The owner of a gun cabinet turns this lever to draw the bolts, and then pulls the door open by it. Distances are from the spindle's axis, along the lever.
- The spindle's head is 19.9 mm in diameter. It has an M12 x 1.25 cross thread and a flat seat at 6 mm, 16.25 mm wide.
- A cast hub surrounds the head, with a 16.25 mm hole for the lever. The lever must not touch the hub's bore on the far side.
- A plastic tip closes the outer end. Its 8 mm stem is 9 mm long, with a 9 mm barb that catches 5.2 mm behind the tip's face.
- Loads: 15 Nm in turning, and 250 N pulled outward at the end.
- A hand's width must fit on it beyond the hub, whose radius is about 21 mm there.
- Satin metal finish, 2,000 a year.

The neck where the thread meets the seat decides the material. The thread needs a relief there, 10.2 mm in diameter. A pull of 250 N at the end puts about 30 Nm on it, and 30,000 / 104 mm³ is nearly 300 MPa. Mild steel would bend, so I turn the lever from 42CrMo4.

The grip is 16 mm round, as the hub's hole allows, and ends 121 mm from the axis. That leaves about 100 mm for the hand. The shoulder at 6 mm seats on the spindle's flat, which makes the joint stiff. A hand can still twist the round grip, so thread locker keeps the thread from working loose. The threaded stub is 14 mm long and ends 8 mm beyond the axis, just inside the spindle's head.

The outer end has an 8 mm bore, 11 mm deep, with a 9.2 mm groove starting 5 mm in for the tip's barb. Satin nickel plating finishes it.

The part in OpenSCAD (millimetres):

```openscad
// Lever. Passes through the hub, which it keys, and seats on the spindle's spot face.

$fn = 96;
eps = 0.01;

LEVER_D = 16;
LEVER_END = 121;
LEVER_SEAT = 6;
LEVER_STUB = 14;
LEVER_THREAD = 12;
LEVER_RELIEF = [10.2, 2];
TIP_STEM_D = 8;
TIP_STEM_L = 9;
BARB_AT = 5;
BARB_GROOVE = [9.2, 2.5];

// A round piece from its half section, as [radius, height].
module turned(outline) {
    rotate_extrude() polygon(outline);
}

r = LEVER_D / 2;
stub = LEVER_THREAD / 2;
start = LEVER_SEAT - LEVER_STUB;

module barb_groove() {
    translate([0, 0, LEVER_END - BARB_AT - BARB_GROOVE[1]])
        cylinder(d = BARB_GROOVE[0], h = BARB_GROOVE[1]);
}

module lever() {
    difference() {
        turned([
            [0, start], [stub - 1, start], [stub, start + 1],
            [stub, LEVER_SEAT - LEVER_RELIEF[1]],
            [LEVER_RELIEF[0] / 2, LEVER_SEAT - LEVER_RELIEF[1]],
            [LEVER_RELIEF[0] / 2, LEVER_SEAT],
            [r, LEVER_SEAT], [r, LEVER_END - 0.5],
            [r - 0.5, LEVER_END], [0, LEVER_END]
        ]);
        translate([0, 0, LEVER_END - TIP_STEM_L - 2])
            cylinder(d = TIP_STEM_D, h = TIP_STEM_L + 2 + eps);
        barb_groove();
    }
}

lever();
```
